Below a robot mower's front bumper, shoes and hands must be kept out while standing grass passes through, with no gap wider than 22 mm over the middle 480 mm of width. The part mounts against the bumper's flat underside, 70 mm above the lawn; the bumper's centre line runs straight for 363 mm and then bends back through 45° at 152 mm radius on each side. Six 4.2 mm screws come up through the part 5.5 mm behind that line, at 47, 142 and 257 mm either side of the middle, the last pair 21 mm further back. The robot drives over 50 mm steps, which the part has to clear, and 4,000 are built each year for use in all weathers.

Grass must pass and a shoe must not, which asks for a row of upright tines. I mould them with their mounting rail in one piece of PA6, which flexes and recovers when a tine catches a root.

The rail is 3 mm thick and about 23 mm wide, and follows the bumper's curve. The bumper's own six screws hold it. Plain 4.6 mm holes would be too tight for use in all weathers: damp PA6 grows by about 1%, which is 2.6 mm at the outermost screws, and such holes leave 0.2 mm a side. So the outer four are slots, 5 mm wide and 10 mm long across the mower, which leave 2.9 mm either way. The middle pair are 5.5 mm holes, which keep the comb centred and leave 0.65 mm a side for the 0.5 mm that it grows there. Twenty-five tines stand at 21 mm pitch, 16 mm behind the bumper's centre line. Each is 3 mm wide at the root and 2 mm at the tip, so the gaps stay between 17 and about 19 mm, even round the bends.

The tines end 52 mm above the lawn, 2 mm over the highest step. Their depth from front to back shrinks from 11 mm at the root to 4 mm at the tip, so they are stiff where the bending is greatest. This taper also lets them leave the mould straight down, without slides.

The comb alone does not keep hands and shoes out. Under its tips 52 mm stay open, 30 mm more than the widest gap allowed, and a hand or a low toe passes there. Longer tines would strike the step. So I ask the deck's designer for a second row of tines between the front casters and the blades, with gaps of at most 22 mm over the same 480 mm, ending at most 22 mm above the lawn; there the wheels have already lifted the mower onto the step. This row has to bend round the casters, so I ask their designer to shorten the trail from 26 to 16 mm: at 26 mm the left wheel swings round to within about 9 mm of the blade guard, and at 16 mm about 18 mm stay free. The price is that the wheels meet a step sooner, before the ramp shoes beside them have lifted the mower as far, and have about 5 mm more of it to climb. Until the second row is fitted, a hand or a low toe can still get under the comb, and the blades must not run.

CAD program (CadQuery, mm):

```python
"""Comb, in the mower's place: x = 0 is its middle, z = 0 the lawn, and the nose points to -y. The bumper's centre line runs straight at y = -343."""

import math
import cadquery as cq

UP = (0, 0, 1)
WALL = 3  # thickness of the rail
HOLE_D, SLOT = 5.5, (10, 5)  # for 4.2 mm screws: the middle pair and the outer four, where damp PA6 grows by up to 2.6 mm
BUMPER_Z = 82
BUMPER_R = 12
BUMPER_HALF, BUMPER_FRONT = 333.5, -343  # its centre line
BUMPER_CORNER = 152
RAIL_SCREW_IN = 5.5  # inside the bumper's centre line
RAIL_SHARES = (0.06, 0.26, 0.42, 0.58, 0.74, 0.94)  # screws along a section
TINE_PITCH, TINES, TINE_Z, TINE_IN = 21, 25, 52, 16


def polar(r, angle):
    return r * math.cos(math.radians(angle)), r * math.sin(math.radians(angle))


def oblong(x0, x1, y0, y1):
    return [(x0, y0), (x1, y0), (x1, y1), (x0, y1)]


def bumper_path(inward=0.0):
    """The centre line of the front section, from left to right."""
    r = BUMPER_CORNER - inward
    x, y = BUMPER_HALF - BUMPER_CORNER, BUMPER_FRONT + BUMPER_CORNER
    (mx, my), (ex, ey) = polar(r, -67.5), polar(r, -45)
    return (
        cq.Workplane("XY", origin=(0, 0, BUMPER_Z))
        .moveTo(-x - ex, y + ey)
        .threePointArc((-x - mx, y + my), (-x, y - r))
        .lineTo(x, y - r)
        .threePointArc((x + mx, y + my), (x + ex, y + ey))
        .wire()
        .val()
    )


def along_bumper(points):
    """A section, drawn outward and upward from the bumper's centre line, swept along it."""
    path = bumper_path()
    start, way = path.positionAt(0), path.tangentAt(0)
    plane = cq.Plane(origin=start, xDir=way.cross(cq.Vector(*UP)), normal=way * -1)
    return cq.Workplane(plane).polyline(points).close().sweep(path)


def rail_screws():
    path = bumper_path(RAIL_SCREW_IN)
    return [path.positionAt(t).toTuple()[:2] for t in RAIL_SHARES]


top = -BUMPER_R
comb = along_bumper([(-TINE_IN - 7, top - WALL), (-0.5, top - WALL), (-0.3, top), (-TINE_IN - 7.2, top)])

tine = (
    cq.Workplane("XY", origin=(0, 0, TINE_Z))
    .polyline(oblong(-1, 1, -1, 3))
    .close()
    .workplane(offset=BUMPER_Z + top - 1 - TINE_Z)
    .polyline(oblong(-1.5, 1.5, -5, 6))
    .close()
    .loft(ruled=True)
    .val()
)
path = bumper_path(TINE_IN)
tines = []
for k in range(TINES):
    t = 0.5 + (k - (TINES - 1) / 2) * TINE_PITCH / path.Length()
    at = path.positionAt(t)
    root = cq.Plane(origin=(at.x, at.y, 0), xDir=path.tangentAt(t), normal=UP)
    tines.append(tine.moved(cq.Location(root)))
comb = comb.union(cq.Workplane("XY").newObject(tines))

screws = rail_screws()
below = cq.Workplane("XY", origin=(0, 0, BUMPER_Z + top - 4))
holes = below.pushPoints(screws[2:4]).circle(HOLE_D / 2).extrude(5)
comb = comb.cut(holes)

slots = (
    cq.Workplane("XY", origin=(0, 0, BUMPER_Z + top - 4))
    .pushPoints(screws[:2] + screws[4:])
    .slot2D(*SLOT)  # across the mower
    .extrude(5)
)
comb = comb.cut(slots)

result = comb
```
